We need a removable cover under the left wheel motor of a robot vacuum. It also forms the floor-side half of the bearing in which the wheel arm swings.

Datum: the arm's pivot axis, with X to the rear, Y outboard from the robot's centre plane and Z toward the floor. The opening in the underside runs from X −16.5 to 21.5 for Y 72 to 99.9, and from X −16.5 to 11.5 for Y 99.9 to 116. The outer skin lies at Z 19 and is 2.6 thick. A land at Z 17 carries a boss with a 1.75 pilot hole at X 17, Y 78.

The arm's journal is 28.0 in diameter, from Y 94.5 to 99.9. The other bearing half ends at Z 0. Expect 20 N sideways from the journal, with 26.5° of slow swing in household dust. Service staff must get it off with one screwdriver. 60,000 a year.

One moulding can close the opening and hold the journal, so I add the bearing to the cover as a rib. The plate is ABS, 2 mm thick, which brings it from the land at Z 17 flush with the skin at Z 19. It stands 0.3 mm inside the opening all round.

The rib is 2.4 mm thick at its root, from Y 97.1 to 99.5, and rises to Z 0, where it meets the other bearing half. Its half-round seat has a 28.4 mm bore, 0.4 over the journal, so dust doesn't jam the arm. Twenty newtons sideways on about 14 × 2 mm is a pressure of 0.7 MPa, which ABS stands. The rib's ends beside the journal are under 2 mm wide and may bend, so they are to be tested.

One screw is enough because a tongue 7 mm wide reaches 2.3 mm under the skin at the outboard edge. The single 2.5 mm hole at the boss has a 5 mm recess, 1 mm deep, for the screw's head. Nothing needs a slide, so a two-plate mould makes it.

The part in build123d (millimetres):

```python
"""Left hatch. The axes point as in the brief, but the arm's pivot axis lies at x = -46, z = 50 here; y is the same."""

from functools import cache
from build123d import *

DRAFT = 0.6
WALL = 2.0
CHASSIS_WALL = 2.6
SMALL_CLEAR = 2.5
SEAM_Z = 50
SKIN_Z = 69
PIVOT_X = -46
JOURNAL_D = 28
HATCH, HATCH_SCREW = [(-62.5, 72), (-24.5, 72), (-24.5, 99.9), (-34.5, 99.9), (-34.5, 116), (-62.5, 116)], (-29, 78)
HATCH_TONGUE = (-61, -54)


def outline(points, r=0):
    with BuildSketch() as sketch:
        Polygon(*points, align=None)
        if r:
            fillet(sketch.vertices(), r)
    return sketch.sketch


def plate(x0, x1, y0, y1=None, r=0):
    """A rectangle; without y1 it spans y0 to each side."""
    y0, y1 = (-y0, y0) if y1 is None else sorted((y0, y1))
    return outline([(x0, y0), (x1, y0), (x1, y1), (x0, y1)], r)


def disc(d, *places):
    with BuildSketch() as sketch:
        with Locations(*(places or [(0, 0)])):
            Circle(d / 2)
    return sketch.sketch


def drawn(sketch, z0, z1, slope=DRAFT):
    """The sketch at z0, extruded to z1 and narrowing by the draft; a negative draft widens it."""
    way, solids = (0, 0, 1 if z1 > z0 else -1), []
    for face in sketch.faces():
        with BuildPart() as prism:
            extrude(Pos(0, 0, z0) * face, abs(z1 - z0), dir=way)
            if slope:
                draft([f for f in prism.faces() if abs(f.normal_at().Z) < 0.01], Plane((0, 0, z0), z_dir=way), slope)
        solids += prism.solids()
    return Part(Compound(solids).wrapped)


def across(profile, y0, y1):
    """A profile in x and z, extruded from y0 to y1."""
    with BuildPart() as prism:
        extrude(Plane.XZ.offset(-y0) * profile, abs(y1 - y0), dir=(0, 1 if y1 > y0 else -1, 0))
    return prism.part


def lengthwise(profile, x0, x1, slope=0):
    """A profile in y and z, extruded from x0 to x1."""
    return Plane.YZ.location * drawn(profile, x0, x1, slope)


def rise(sketch, z0, z1, slope=DRAFT):
    add(drawn(sketch, z0, z1, slope))


def sink(sketch, z0, z1, slope=DRAFT):
    add(drawn(sketch, z0, z1, slope), mode=Mode.SUBTRACT)


def cut(*tools):
    add(list(tools), mode=Mode.SUBTRACT)


def holes(d, places, z0, z1):
    sink(disc(d, *places), z0, z1, 0)


@cache
def make_left_hatch():
    """Covers the wheel motor, and is the outer half of the arm's inboard bearing; a tongue and a screw hold it."""
    under, edge, catch = SKIN_Z - WALL, HATCH[-1][1] - 0.3, SKIN_Z - CHASSIS_WALL - 0.1
    tongue = outline([(edge - 2, under), (edge - 1.9, catch - 1.8), (edge + 2.6, catch - 1.4), (edge + 2.6, catch), (edge, catch), (edge, under)])
    with BuildSketch() as plan:
        add(outline(HATCH))
        offset(amount=-0.3, kind=Kind.INTERSECTION)
    with BuildPart() as part:
        rise(plan.sketch, under, SKIN_Z)
        rise(plate(HATCH[0][0] + 0.4, 2 * PIVOT_X - HATCH[0][0] - 0.4, 97.1, 99.5), under, SEAM_Z)
        cut(across(disc(JOURNAL_D + 0.4, (PIVOT_X, SEAM_Z)), 95, 101))
        add(lengthwise(tongue, *HATCH_TONGUE))
        holes(SMALL_CLEAR, [HATCH_SCREW], under, SKIN_Z)
        holes(5, [HATCH_SCREW], SKIN_Z - 1, SKIN_Z)
    return part.part


result = make_left_hatch()
```
